A drone's centre body needs a roof that braces eight arm forks, carries the electronics and takes a weather cover. From the centre, fork lines run at 22.5° and every 45° on, each with four M4 screws 156 and 172 mm out and 20 mm either side; in flight each fork pushes inward with 1.25 kN, and a person leaning on one arm pulls its fork outward with 2.5 kN. An octagonal power board, 136 mm across flats, must lift out through the middle. Four M3 dampers stand at (±80, ±28), M3 pillars meet the roof at (136.5, -22) and (-136.5, 22), and aerial cables pass down 110 mm out at 225° and 315°. The cover is held by eight M4 hand screws at 195 mm radius, at 0° and every 45°, and its seal lies between 179 and 186 mm radius. The yearly need is 200, for outdoor use.

The hatch comes first. The board's corners measure 136/cos 22.5° = 147 mm, so a 152 mm hole lets it out with about 2.4 mm all round.

That leaves a ring from 76 to 186 mm radius to take the forks' push. Eight times 1.25 kN spread round the 164 mm screw radius is 9.7 N/mm. In a 2.28 mm plate this gives about 11 MPa at the hatch's edge, and a lean loads one screw hole to 68 MPa: light work for laser-cut, anodised 6061-T6.

The cover's screws lie outside the seal and between the forks. Rather than enlarge the whole disc, I add eight ears, 18 mm wide, blended in at 6 mm radius. Each has a 7.14 mm hole for a self-clinching M4 standoff, with 5.4 mm of metal round it.

Four 24 mm cable ways sit 110 mm out; two of them take the aerial cables. The damper holes keep a 7 mm web to the hatch.

The model, in CadQuery:

```python
"""Upper plate."""

import math
import cadquery as cq

ARMS = 8
FIRST_ARM = 22.5  # degrees from +x; the arms count anticlockwise from above
ROOT_R = 235  # the face on which a raised arm bears; far enough out for the side arms to fold over the skids
CLEAR = {3: 3.4, 4: 4.5, 5: 5.5}
PLATE_R = 186
PLATE_T = 2.28
HATCH_D, PORT_D, PORT_R = 152, 24, 110  # the power board lifts out through the hatch; cable ways
PILLAR_AT = (136.5, -22)
EAR_R, EAR_W, EAR_BLEND = 195, 18, 6  # the dome's fixing ears, one between each pair of arms
CLINCH_D = 7.14
FORK_SCREWS = [(x, y) for x in (-79, -63) for y in (-20, 20)]
DAMPERS = (160, 56)


def arm_angle(k):
    return FIRST_ARM + k * 360 / ARMS


def turned(x, y, angle):
    a = math.radians(angle)
    return (x * math.cos(a) - y * math.sin(a), x * math.sin(a) + y * math.cos(a))


def ring(radius, count=4, start=45):
    return [turned(radius, 0, start + k * 360 / count) for k in range(count)]


EACH = range(ARMS)
FORK_HOLES = [turned(ROOT_R + x, y, arm_angle(k)) for k in EACH for x, y in FORK_SCREWS]
EARS = ring(EAR_R, ARMS)
PILLARS = [turned(*PILLAR_AT, turn) for turn in (0, 180)]


def eared_disc(thickness):
    """The outline that the upper plate and the dome's flange share."""
    disc = cq.Workplane("XY").circle(PLATE_R).extrude(thickness)
    for turn in range(0, 180, 360 // ARMS):
        disc = disc.union(
            cq.Workplane("XY").slot2D(2 * EAR_R + EAR_W, EAR_W, turn).extrude(thickness)
        )
    return (
        disc.edges("|Z")
        .filter(lambda e: abs(math.hypot(e.Center().x, e.Center().y) - PLATE_R) < 0.01)
        .fillet(EAR_BLEND)
    )


plate = (
    eared_disc(PLATE_T)
    .faces(">Z")
    .workplane(origin=(0, 0, 0))
    .hole(HATCH_D)
    .pushPoints(FORK_HOLES)
    .hole(CLEAR[4])
    .pushPoints(ring(PORT_R))
    .hole(PORT_D)
    .pushPoints(EARS)
    .hole(CLINCH_D)
    .rarray(*DAMPERS, 2, 2)
    .hole(CLEAR[3])
    .pushPoints(PILLARS)
    .hole(CLEAR[3])
)

result = plate
```
